The shoulder of a robot arm needs a shell that turns on the base, encloses the first drive and carries the second on its side. With z = 0 at the base's 120 mm top and z upward, the first drive has a plate fixed to the base, 113.5 mm across up to z = 8, a gear 92 mm across, a flange 111.9 mm across from z = 54 to 63, and a 92 mm motor above. A felt strip in the plate's rim runs in a 114 mm bore and keeps dust out of the seam. The base has a zero mark at +y, which the shell's own must meet. The flange's rear has eleven M5 threads on 102 mm at 30° steps, and a 3 mm pin at 0°, toward the side drive. That drive's plate sits at x = 90.5, z = 71, with an 89.9 mm pilot and twelve M5 × 16 screws through 8 mm on 102 mm, the first 26° from +z toward −y; its 3 mm pin is at 71°. A 120 mm cap with a 115 mm sealing ring closes the top at z = 135, held by four M3 posts on 102 mm at 45°. Wires cross from barrel to side. The first drive gives 204 N m; a power cut puts 290 N m through the second. 500 a year.

Two crossing barrels with a hollow between them would waste much metal if milled from solid. Sand casting in A356 round one core gives the shape, and milling from three sides finishes the seats.

The upright barrel is 120 mm outside and bored to 112 mm for the drive's flange. Behind the flange an 8 mm ledge takes eleven M5 screws from the cap end. At 4.5 kN each they hold 11 × 4.5 × 0.15 × 51 = 379 N m, against 204. The ledge also has the M3 threads for the cap's posts.

The side port is 119 mm across. Its 15 mm end wall holds the M5 threads, 9.5 mm deep, and a 90 mm pilot seat. Twelve screws hold 413 N m, against 290. Behind that wall the port widens to 106 mm inside. The ledge crosses it as a bridge, so the drive's seat stays a full ring, and the wires pass above.

At the top a thin spigot, 115 mm across and 4 mm high, centres the sealing ring. The lower edge stops 0.5 mm above the base.

The model, in CadQuery:

```python
"""J1 housing."""

import math
import cadquery as cq

SHOULDER_OFFSET = 152.5
LEAN_BACK = 41  # upper arm, from the vertical
SEAM, EDGE = 0.5, 0.5  # running seam, lead-in chamfer
PITCH = 0.8
CLEAR = 5.5
DOWEL_LENGTH = 10
DOWEL_TIGHT = 2.98
DOWEL_LOOSE = 3.1
MARK, MARK_LENGTH = 2, 4  # half-round zero marks on the two sides of a seam
POST_ANGLE = 45

barrel = 120  # outside of its housing
body = 92  # outside of reducer, motor case and board
circle = 102  # screw circle of adapter plate and housing ledge
screw, screw_length = 5, 16
ring = 12  # places on that circle
pilot = 90
plate = 8
gear = 46
flange = 9

half_step = 180 / ring
seat = barrel - 8
mouth = seat + 2
z_case = plate + gear
z_ledge = z_case + flange
z_posts = z_ledge + plate

WALL = 4.5
PORT_FLANGE = 14
PILOT_SEAT, PILOT_STEP = 6, 2  # depth of an adapter plate's seat, and the cast step under it
SPIGOT = 4

length = 135
port_z = 71
port = 119
port_face = SHOULDER_OFFSET - 62
blend = 2

lean = math.radians(LEAN_BACK)
port_axis = cq.Plane(origin=(0, 0, port_z), xDir=(0, 0, -1), normal=(1, 0, 0))
joint_port = cq.Plane(origin=(port_face, 0, port_z), xDir=(0, -math.sin(lean), math.cos(lean)), normal=(1, 0, 0))


def polar(radius, angle):
    return radius * math.cos(math.radians(angle)), radius * math.sin(math.radians(angle))


def blind_hole(d, drill, depth, drilled):
    """d is the thread's or the finished diameter, depth its full length."""
    return (
        cq.Workplane("XZ")
        .polyline([(0, 0), (d / 2, 0), (d / 2, -depth), (drill / 2, -depth), (drill / 2, -drilled), (0, -drilled - 0.3 * drill)])
        .close()
        .revolve(360, (0, 0, 0), (0, 1, 0))
        .val()
    )


# barrel and side port
housing = (
    cq.Workplane(cq.Plane(origin=(0, 0, -20), xDir=(-1, 0, 0), normal=(0, 0, 1)))
    .cylinder(length + 40, barrel / 2, centered=(True, True, False))
    .union(cq.Workplane(port_axis).cylinder(port_face, port / 2, centered=(True, True, False)))
    .edges("%BSPLINE")
    .fillet(blend)
)

# The bore from the seam to the back of the ledge: track of the felt, clearance, lead-in, seat and ledge.
ledge = body / 2 + 0.5
spigot, top = barrel / 2 - 2.5, length + SPIGOT
bore = (
    cq.Workplane("XZ")
    .polyline([
        (0, -21), (barrel, -21), (barrel, SEAM),
        (mouth / 2 + 2 * EDGE, SEAM), (mouth / 2, SEAM + 2 * EDGE), (mouth / 2, plate + 1),
        (seat / 2 + EDGE, plate + 1), (seat / 2 + EDGE, z_case - EDGE), (seat / 2, z_case), (seat / 2, z_ledge),
        (ledge + 0.3, z_ledge), (ledge, z_ledge + 0.3), (ledge, z_posts), (seat / 2, z_posts),
        (seat / 2, top), (spigot - EDGE, top), (spigot, top - EDGE), (spigot, length),
        (barrel, length), (barrel, length + 21), (0, length + 21),
    ])
    .close()
    .revolve(360, (0, 0, 0), (0, 1, 0))
)
housing = housing.cut(bore)

# The hollow of the side port. Seat and ledge cross it as a bridge.
bridge = (
    cq.Workplane("XY", origin=(0, 0, z_case - 2))
    .circle(barrel / 2)
    .circle((body - 8) / 2)
    .extrude(z_posts - z_case + 2)
)
room = (
    cq.Workplane(port_axis)
    .circle(pilot / 2 - PILOT_STEP)
    .extrude(port_face)
    .union(cq.Workplane(port_axis).circle(port / 2 - WALL - 2).extrude(port_face - PORT_FLANGE - 1))
    .cut(bridge)
)
housing = housing.cut(room)

# pilot seat with its lead-in
housing = housing.cut(cq.Workplane(joint_port).circle(pilot / 2).extrude(-PILOT_SEAT))
housing = housing.cut(
    cq.Workplane(obj=cq.Solid.makeCone(
        pilot / 2 - 1, pilot / 2 + EDGE, EDGE + 1,
        cq.Vector(port_face - EDGE - 1, 0, port_z), cq.Vector(1, 0, 0),
    ))
)

# module screws, module dowel and cap posts
# In a ring of twelve the dowel takes the place under the cable.
rear = cq.Workplane("XY", origin=(0, 0, z_posts))
housing = (
    housing
    .cut(rear.polarArray(circle / 2, 2 * half_step, 360 - 4 * half_step, ring - 1).circle(CLEAR / 2).extrude(-plate))
    .cut(rear.center(circle / 2, 0).circle(DOWEL_LOOSE / 2).extrude(-plate))
    .cut(
        cq.Workplane("XY", origin=(0, 0, z_posts))
        .polarArray(circle / 2, POST_ANGLE, 360, 4)
        .circle(3 / 2)
        .extrude(-plate)
    )
)

# adapter screws and adapter dowel
thread_depth = screw_length - plate + 1.5
screw_hole = blind_hole(screw, screw - PITCH, thread_depth, thread_depth + 3 * PITCH)
dowel_hole = blind_hole(DOWEL_TIGHT, DOWEL_TIGHT - 0.2, DOWEL_LENGTH / 2, DOWEL_LENGTH / 2 + 1)
housing = (
    housing
    .cut(
        cq.Workplane(joint_port)
        .polarArray(circle / 2, POST_ANGLE, 360, ring)
        .eachpoint(lambda loc: screw_hole.moved(loc), True)
    )
    .cut(
        cq.Workplane(joint_port)
        .pushPoints([polar(circle / 2, POST_ANGLE - half_step)])
        .eachpoint(lambda loc: dowel_hole.moved(loc), True)
    )
)

# zero mark
housing = housing.cut(
    cq.Workplane("XY", origin=(0, barrel / 2, SEAM)).circle(MARK / 2).extrude(MARK_LENGTH)
)

result = housing
```
